- Coloured, wipeable front for an oven's control panel. It hides the painted steel round the controls.
- Datum: middle of the panel's lower edge; x right, z up. The panel's flat field runs from x −218 to 218 and z 2 to 147.
- Controls, with their panel openings and the frames that cover the edges:
  - valve knob: x −162, z 58; hole 28, its edge uncovered; the knob's foot of 26.8 goes in through it
  - controller: x −55, z 74; 92 square, frame 96
  - vent: x 42, z 107; hole 14.3 with two flats 12.7 apart, for a thread of 14; flange 16 across flats
  - gauge: x 76.5, z 58; hole 60.5 for a case of 60, rim 64
  - rocker: x 143.5, z 51.5; 11 x 30, frame 14.5 x 32
  - rocker: x 184.5, z 51.5; 22 x 30, frame 25.5 x 32
- All but the valve knob clamp or snap over it, so it must be thin and even.
- Below 55 °C, alcohol wipes.
- 2,000 a year.

A thin film does this job without adding a step under the control frames. I use self-adhesive PET, 0.3 mm thick, which stands alcohol and the panel's warmth.

The sheet is 428 x 129 with 4 mm corners, centred at z 72.5. It ends 4 mm before the flat field does at each side, and 6 mm or more before it above and below, so no edge climbs a bend and starts to peel.

Outline and openings are cut together on a steel-rule die, which keeps them true to each other. The valve knob's opening has the panel's diameter, since nothing covers its edge. The three rectangular ones are 1.2 wider and higher than the panel's, so the film can lie 0.6 off and still not reach into a cut-out, where a snap-in switch would catch it. The controller's frame still covers the edge by 1.4 mm. The rockers' frames cover theirs by only 0.4 above and below, so the film has to be laid with a jig.

The vent's and the gauge's openings have spare too: they are 15 and 61.5, where the panel has 14.3 and 60.5. At the panel's diameters, film more than 0.3 off would catch the vent's thread, and more than 0.5 off the gauge's case. With the spare it clears them up to 0.65 and 1 off. Flange and rim still cover the edges by 0.5 and 1.25.

The part in build123d (millimetres):

```python
"""Overlay. Origin: the middle of the sheet's back; x right, y up, z toward the user.

The heights in the constants are counted from 30 below the panel's lower edge.
"""

from build123d import *

FILM = 0.3
OVERLAY_W, OVERLAY_H, OVERLAY_R, OVERLAY_Z, OVERLAY_SPARE = 428, 129, 4, 102.5, 1.2
VALVE, CONTROLLER, VENT, GAUGE, AUX, POWER = (-162, 88), (-55, 104), (42, 137), (76.5, 88), (143.5, 81.5), (184.5, 81.5)
KNOB_HOLE = 28
VENT_HOLE = 15  # the panel's is 14.3; the spare keeps the film off the thread
GAUGE_D = 60
AUX_W = 11
POWER_W = 22
ROCKER_H = 30
CUT_OUT = 92
ROUND_OPENINGS = [(VALVE, KNOB_HOLE), (GAUGE, GAUGE_D + 1.5)]  # the panel's hole for the gauge is 60.5
SQUARE_OPENINGS = [(CONTROLLER, CUT_OUT, CUT_OUT), (AUX, AUX_W, ROCKER_H), (POWER, POWER_W, ROCKER_H)]
CUT = Mode.SUBTRACT


def control_openings(z, spare=0):
    """About the height z; spare widens the square ones."""
    with BuildSketch() as sketch:
        with Locations((0, -z)):
            for place, d in ROUND_OPENINGS:
                with Locations(place):
                    Circle(d / 2)
            for place, w, h in SQUARE_OPENINGS:
                with Locations(place):
                    Rectangle(w + spare, h + spare)
    return sketch.sketch


with BuildPart() as part:
    with BuildSketch():
        RectangleRounded(OVERLAY_W, OVERLAY_H, OVERLAY_R)
        add(control_openings(OVERLAY_Z, OVERLAY_SPARE), mode=CUT)
        with Locations((VENT[0], VENT[1] - OVERLAY_Z)):
            Circle(VENT_HOLE / 2, mode=CUT)
    extrude(amount=FILM)

result = part.part
```
